On a small hand-guided arm, this piece turns with the upper-arm roll joint and carries the elbow servo out to one side.

Measure from the centre of the roll servo's horn face, z up. The horn is 16 across, with four pilots for 2 mm screws on a 12 circle, 3 deep at most, and a centre well 5.1 across and 1.5 deep. The elbow axis is parallel to y at x = 41, z = 61. Its servo is 20 in x and 23 in y, centred on that axis, and reaches down to z = 36.5. Each y face has two holes for 2 mm screws, 8 either side of the axis, at z = 38.5.

The forearm's fork swings round the axis, so keep this piece at least 14 below it. Just past full fold its inner face stands 18.5 in front of the axis, and there it needs a stop. Full fold is 4° earlier. A soft strap, 2.4 thick, runs round the fork and over that face. An optional spring hooks on near x 34, y 23, z 44. Either joint gives way at 0.52 N m. Make 200 a year.

The block stands on the horn by a 20 mm round neck, 32 tall, with a spigot in the horn's well. Its four screws sit at the bottom of deep wells, 4.4 mm wide in the neck and 5.5 at the top, so a long driver reaches them from above.

The body is 14 high and 28 wide. The elbow servo stands 9.5 deep in a notch that is open to the front. Pads under the case screws close the 0.3 mm of room between the side walls, and crush ribs take up the play at the back. With 0.52 N m at the joint, screws 16 apart carry 520 / 16 = 33 N, shared by two.

A tab 8 wide and 3.5 thick reaches to x = 59 and meets the fork just past full fold. The fork's strap lies between them. At full fold the tab's upper edge reaches 18 cos 4° − 25.5 sin 4° = 16.2 mm from the axis toward the fork's face, and one layer of strap leaves 18.5 − 2.4 = 16.1, so the two just touch. Where the strap's ends overlap it is 3.4 thick and would be squeezed by 1 mm, so close it on the fork's flat side, not on this face. A side lug with two 1.6 mm holes takes the optional spring.

PLA, printed on its top face: the wells then stand upright and stay round. The tab and the servo's seat need supports.

The model, in CadQuery:

```python
"""Elbow block."""

import cadquery as cq

UPPER_ARM = 158
ELBOW_OFFSET = 41
SERVO_W, SERVO_L, SERVO_H = 20, 34, 23
SERVO_NEAR = 9.5
SERVO_FAR = SERVO_L - SERVO_NEAR
SERVO_MID = SERVO_L / 2 - SERVO_NEAR
CASE_PITCH_X, CASE_PITCH_Y = 30, 16
HORN_H = 3
HORN_PCD = 12
HORN_WELL_D = 5.1
SEAT_PLAY = 0.3
SEAT_PAD_W, SEAT_PAD_BELOW = 4, 1.5  # pads under the case screws close the seat's play there
CRUSH_RIB_D, CRUSH_RIB_IN = 1.5, 2.25  # round ribs at a seat's sides; their crests flatten as the case goes in
SPIGOT_L, SPIGOT_PLAY = 1.25, 0.2
LEAD_IN = 0.5
SCREW_CLEAR, DRIVER_HOLE = 2.3, 4.4
HORN_GRIP = 3.25  # 6 mm screws enter 2.75; the horn takes 3 at most
NECK_D = 20
SERVO_3_FACE = 94
ELBOW_AXIS = UPPER_ARM - SERVO_3_FACE - HORN_H
BLOCK_BOTTOM, BLOCK_TOP, BLOCK_BACK, BLOCK_FRONT, BLOCK_HALF, BLOCK_R = 32, 46, -10.5, 52, 14, 5
BLOCK_WELL_D = 5.5
TAB_END, TAB_W, TAB_T = 59, 8, 3.5
LUG_X, LUG_END, LUG_T = (31.5, 36.5), 26, 5

floor = ELBOW_AXIS - SERVO_FAR
seat_x = (ELBOW_OFFSET - (SERVO_W + SEAT_PLAY) / 2, BLOCK_FRONT + 1)
seat_l, seat_w = seat_x[1] - seat_x[0], SERVO_H + SEAT_PLAY
seat_mid = sum(seat_x) / 2
lug_mid = sum(LUG_X) / 2

block = (
    cq.Workplane("XY", origin=(BLOCK_BACK, 0, BLOCK_BOTTOM))
    .box(BLOCK_FRONT - BLOCK_BACK, 2 * BLOCK_HALF, BLOCK_TOP - BLOCK_BOTTOM, centered=(False, True, False))
    .edges("|Z and <X").fillet(BLOCK_R)
    .edges(">X and >Z").chamfer(3)
)
neck = cq.Workplane("XY").circle(NECK_D / 2).extrude(BLOCK_BOTTOM).faces("<Z").edges().chamfer(LEAD_IN)

# the fork meets this tab just past the elbow's fold
tab = (
    cq.Workplane("XY", origin=(0, 0, BLOCK_BOTTOM))
    .polyline([
        (BLOCK_FRONT - 1, -BLOCK_HALF), (BLOCK_FRONT, -BLOCK_HALF),
        (BLOCK_FRONT, -TAB_W / 2), (TAB_END, -TAB_W / 2),
        (TAB_END, TAB_W / 2), (BLOCK_FRONT, TAB_W / 2),
        (BLOCK_FRONT, BLOCK_HALF), (BLOCK_FRONT - 1, BLOCK_HALF),
    ])
    .close()
    .extrude(TAB_T)
    .edges("|Z").filter(lambda e: abs(e.Center().y) < TAB_W)
    .fillet(3)
)

# anchor for an elbow spring
SPRING_HOLE_D = 1.6
lug = (
    cq.Workplane("XY", origin=(0, 0, BLOCK_TOP - LUG_T))
    .polyline([
        (lug_mid - 8, BLOCK_HALF - 1), (lug_mid + 8, BLOCK_HALF - 1),
        (lug_mid + 8, BLOCK_HALF), (LUG_X[1], BLOCK_HALF),
        (LUG_X[1], LUG_END), (LUG_X[0], LUG_END),
        (LUG_X[0], BLOCK_HALF), (lug_mid - 8, BLOCK_HALF),
    ])
    .close()
    .extrude(LUG_T)
    .edges("|Z")
    .filter(lambda e: LUG_X[0] - 0.1 < e.Center().x < LUG_X[1] + 0.1 and e.Center().y < BLOCK_HALF + 1)
    .fillet(3)
    .faces(">Z").workplane(origin=(lug_mid, LUG_END, BLOCK_TOP))
    .pushPoints([(0, -2.5), (0, -7.5)])
    .hole(SPRING_HOLE_D)
)

# A pilot that centres the link in the horn's well.
spigot = (
    cq.Workplane("XY")
    .circle((HORN_WELL_D - SPIGOT_PLAY) / 2)
    .extrude(-SPIGOT_L)
    .faces("<Z").edges().chamfer(LEAD_IN)
)

# The room for the servo's far end, open at the front. Crush ribs take up the play at its back; the four screws
# keep it from rocking. Pads under these screws touch it, so that no screw bends a wall.
pad_h = BLOCK_TOP - SEAT_PAD_BELOW - floor
pads = (
    cq.Workplane("XY", origin=(ELBOW_OFFSET, 0, floor))
    .rarray(CASE_PITCH_Y, SERVO_H + SEAT_PLAY, 2, 2)
    .rect(SEAT_PAD_W, SEAT_PLAY)
    .extrude(pad_h)
)
rib_y = SERVO_H / 2 - CRUSH_RIB_IN
ribs = (
    cq.Workplane("XY", origin=(ELBOW_OFFSET - (SERVO_W + CRUSH_RIB_D) / 2, 0, floor))
    .pushPoints([(0, rib_y), (0, -rib_y)])
    .circle(CRUSH_RIB_D / 2)
    .extrude(pad_h)
)
room = (
    cq.Workplane("XY", origin=(seat_mid, 0, floor))
    .box(seat_l, seat_w, BLOCK_TOP - floor, centered=(True, True, False))
    .cut(pads)
    .cut(ribs)
)

# The lead-in round the mouth of the servo's seat.
flared_mouth = (
    cq.Workplane("XY", origin=(seat_mid, 0, BLOCK_TOP - LEAD_IN))
    .rect(seat_l, seat_w)
    .workplane(offset=LEAD_IN)
    .rect(seat_l + 2 * LEAD_IN, seat_w + 2 * LEAD_IN)
    .loft()
)

# Clearance holes for the case screws, through both walls of the seat.
case_holes = (
    cq.Workplane("XZ", origin=(ELBOW_OFFSET, 0, ELBOW_AXIS - SERVO_MID - CASE_PITCH_X / 2))
    .pushPoints([(-CASE_PITCH_Y / 2, 0), (CASE_PITCH_Y / 2, 0)])
    .circle(SCREW_CLEAR / 2)
    .extrude(BLOCK_HALF + 0.1, both=True)
)

block = block.union(neck).union(tab).union(lug).cut(room).cut(flared_mouth).union(spigot).cut(case_holes)

# Clearance holes for the horn screws, and the way for head and driver above them.
result = (
    block
    .copyWorkplane(cq.Workplane("XY", origin=(0, 0, BLOCK_TOP)))
    .polarArray(HORN_PCD / 2, 0, 360, 4)
    .cboreHole(SCREW_CLEAR, DRIVER_HOLE, BLOCK_TOP - HORN_GRIP)
    .copyWorkplane(cq.Workplane("XY", origin=(0, 0, BLOCK_TOP)))
    .polarArray(HORN_PCD / 2, 0, 360, 4)
    .hole(BLOCK_WELL_D, BLOCK_TOP - BLOCK_BOTTOM - 3)
)
```
